This piece bolts a small servo motor to its machine and holds the shaft's locating bearing. Datum: the mounting face, rearward positive; angles seen from the rear.

- Machine: 60 mm square flange, four M5 bolts on a 70 mm circle at 45°, heads behind the flange; pilot 50 h7, 3 mm high.
- Bearing: 8 × 22 × 7, from 0 to 7 mm, with seals 19 mm across. It carries 135 N radially and 70 N axially.
- Shaft: 8 mm, with a 9.8 mm snap ring in front of the bearing.
- Retainer plate: 37 mm across, behind the bearing, drawn forward by three M2.5 screws on a 31 mm circle from 90°. Their heads are 2.3 mm high and must stay below the pilot's end.
- Frame: starts at 9.5 mm, bore 53.04 mm. Four M3 tie screws on a 60 mm circle from 30° reach forward to 3 mm.
- Winding: reaches forward to 8.2 mm, within a 25.3 mm radius; from 11.8 mm on, its resin fills the frame's bore.

We need 20,000 a year.

Flange, bearing boss and screw bosses in one piece, 20,000 times a year, call for a die casting in A380. It is painted, then turned and drilled, so every fit is bare metal.

The bearing seat is only 6.8 mm deep. The bearing stands 0.2 mm proud and the retainer grips it, not the casting. The shoulder is relieved to 19 mm across, so it touches the outer ring and not the seal.

A recess 3 mm deep inside the pilot hides the 2.3 mm screw heads. Behind the flange, reliefs of 5.75 mm radius clear the M5 heads. The web is 5.5 mm thick, which leaves 2.7 mm to the winding.

The spigot is 53.03 mm for the 53.04 mm bore: a transition fit that keeps the shaft square. Because it can be tight, a notch in each side lets a lever part the seam. The tie screws get 6.5 mm of thread. Draft is 1° outside and 3° inside.

The part in build123d (millimetres):

```python
"""Front bracket. Die-cast flange with the pilot and the locating bearing's seat; z = 0 is the mounting face."""

from math import cos, radians, sin, tan
from build123d import *

SIDE = 60
FRONT_L = 9.5
RELIEF_R, EDGE_R = 5.75, 3  # corner reliefs give room for the mounting bolts
DRAFT, CORE_DRAFT = 1, 3  # die castings, outside and inside
CAST_R = 1
LEAD_IN = 0.3
REGISTER_PLAY = 0.01  # of both brackets in the frame: a transition fit, which sets the shaft square to the flange
M2_5, M3 = 2.5, 3
CLEARANCE = {M2_5: 2.9, M3: 3.4}
FLANGE_T, FLANGE_R = 6, 4
BOLT_PCD, BOLT_HOLE, BOLT_ANGLE = 70, 5.5, 45  # the usual 60 mm servo flange, for four M5 bolts
PILOT_D, PILOT_H = 50, 3  # h7
RECESS_D, RECESS_EDGE_R = 39, 0.5
HUB_D, HUB_H, HUB_R = 25, 2, 1.5
NOSE_D, SHAFT_HOLE = 16, 12.5
TIE_PCD, TIE_ANGLE = 60, 30
RETAINER_PCD, RETAINER_ANGLE = 31, 90
SEAM_W, SEAM_DEPTH = 0.6, 0.7  # groove along the seam to the frame
PRY_W, PRY_L, PRY_DEPTH = 6, 1.4, 1.5  # a notch in the middle of each side, to lever the bracket off
FRONT_WEB_T = 5.5
FRONT_SPIGOT_L, FRONT_ROOM_D = 2, 51
BEARING_BOSS_D, SCREW_BOSS_D = 26, 5.5
SEAL_RELIEF_D, SEAL_RELIEF = 19, 0.4  # the shoulder touches the outer ring only
BEARING_W = 7
SEAT_D = 22.01  # H6
BEARING_NIP = 0.2  # the front bearing stands proud of its seat, so the retainer grips it
FRAME_FRONT_BORE = 53
FRONT_BORE_GROWTH = 0.04  # the front bore opens by this when the frame is shrunk over the stack
FRONT_SPIGOT_D = FRAME_FRONT_BORE + FRONT_BORE_GROWTH - REGISTER_PLAY
FLIP = Rot(180, 0, 0)


def slope(angle):
    return tan(radians(angle))


def polar(r, angle):
    return r * cos(radians(angle)), r * sin(radians(angle))


def circle_of(pcd, count, start):
    return [polar(pcd / 2, start + k * 360 / count) for k in range(count)]


BOLTS = circle_of(BOLT_PCD, 4, BOLT_ANGLE)
TIES = circle_of(TIE_PCD, 4, TIE_ANGLE)
RETAINER_SCREWS = circle_of(RETAINER_PCD, 3, RETAINER_ANGLE)


def section(*corners):
    """Half section for a revolve about Z, from corners (r, z) or (r, z, fillet radius)."""
    with BuildSketch() as sketch:
        Polygon(*[c[:2] for c in corners], align=None)
        for r, z, *radius in corners:
            if radius:
                fillet(sketch.vertices().sort_by_distance((r, z, 0))[0], radius[0])
    return Plane.XZ * sketch.sketch


def body_outline(inset=0.0):
    """The square of the body, its corners relieved round the bolts."""
    reach = BOLTS[0][0] - RELIEF_R + SIDE / 2
    with BuildSketch() as sketch:
        Rectangle(SIDE - 2 * inset, SIDE - 2 * inset)
        with GridLocations(2 * reach, 2 * reach, 2, 2):
            RectangleRounded(SIDE + 2 * inset, SIDE + 2 * inset, RELIEF_R + inset, mode=Mode.SUBTRACT)
        fillet([v for v in sketch.vertices() if max(abs(v.X), abs(v.Y)) > SIDE / 2 - inset - 0.01], EDGE_R - inset)
    return sketch.sketch


def front_neck(end):
    """The front bracket behind its flange, with the seam's groove and the four pry notches."""
    with BuildPart() as part:
        extrude(body_outline(), amount=FRONT_L - SEAM_W, taper=DRAFT)
        extrude(Pos(0, 0, FRONT_L - SEAM_W) * body_outline(SEAM_DEPTH), amount=end - FRONT_L + SEAM_W, taper=DRAFT)
        with BuildSketch(Plane.XY.offset(FRONT_L - PRY_L)):
            with PolarLocations(SIDE / 2, 4):
                RectangleRounded(2 * PRY_DEPTH, PRY_W, CAST_R)
        extrude(amount=2 * PRY_L, taper=-CORE_DRAFT, mode=Mode.SUBTRACT)
    return part.part


spigot_r, spigot_end = FRONT_SPIGOT_D / 2, FRONT_L + FRONT_SPIGOT_L
boss_end, lean, neck = BEARING_W - BEARING_NIP, slope(CORE_DRAFT), front_neck(FRONT_L)
with BuildPart() as part:
    with BuildSketch():
        RectangleRounded(SIDE, SIDE, FLANGE_R)
    extrude(amount=FLANGE_T, taper=DRAFT)
    add(neck)
    # pilot and spigot
    revolve(section((0, -PILOT_H), (PILOT_D / 2 - LEAD_IN, -PILOT_H), (PILOT_D / 2, LEAD_IN - PILOT_H), (PILOT_D / 2, 0), (0, 0)), Axis.Z)
    revolve(section((0, FRONT_L), (spigot_r, FRONT_L), (spigot_r, spigot_end - LEAD_IN), (spigot_r - LEAD_IN, spigot_end), (0, spigot_end)), Axis.Z)
    # front recess round the hub and its nose
    revolve(section((PILOT_D / 2, -PILOT_H - 1), (PILOT_D / 2, -PILOT_H), (RECESS_D / 2 + PILOT_H * lean, -PILOT_H, RECESS_EDGE_R), (RECESS_D / 2, 0, LEAD_IN), (HUB_D / 2, 0, LEAD_IN),
                    (HUB_D / 2 - HUB_H * lean, -HUB_H, HUB_R), (NOSE_D / 2 + LEAD_IN, -HUB_H), (NOSE_D / 2, -PILOT_H), (NOSE_D / 2, -PILOT_H - 1)), Axis.Z, mode=Mode.SUBTRACT)
    # room for the coil ends, round the bearing boss
    revolve(section((0, boss_end), (BEARING_BOSS_D / 2, boss_end), (BEARING_BOSS_D / 2 + (boss_end - FRONT_WEB_T) * lean, FRONT_WEB_T, CAST_R),
                    (FRONT_ROOM_D / 2 - (spigot_end - FRONT_WEB_T) * lean, FRONT_WEB_T, CAST_R), (FRONT_ROOM_D / 2, spigot_end), (0, spigot_end)), Axis.Z, mode=Mode.SUBTRACT)
    with BuildSketch(Plane.XY.offset(boss_end)):
        with Locations(*RETAINER_SCREWS):
            Circle(SCREW_BOSS_D / 2)
    extrude(amount=FRONT_WEB_T - boss_end, taper=-CORE_DRAFT)
    # bearing seat and shaft hole
    revolve(section((0, -PILOT_H), (SHAFT_HOLE / 2, -PILOT_H), (SHAFT_HOLE / 2, -SEAL_RELIEF), (SEAL_RELIEF_D / 2, -SEAL_RELIEF), (SEAL_RELIEF_D / 2, 0), (SEAT_D / 2, 0),
                    (SEAT_D / 2, boss_end - LEAD_IN), (SEAT_D / 2 + LEAD_IN, boss_end), (0, boss_end)), Axis.Z, mode=Mode.SUBTRACT)
    with Locations(*[Pos(x, y) * FLIP for x, y in BOLTS]):
        CounterSinkHole(BOLT_HOLE / 2, BOLT_HOLE / 2 + LEAD_IN, FLANGE_T, 90)
    with Locations(*TIES):
        Hole(M3 / 2)
    with Locations(*RETAINER_SCREWS):
        Hole(CLEARANCE[M2_5] / 2)

result = part.part
```
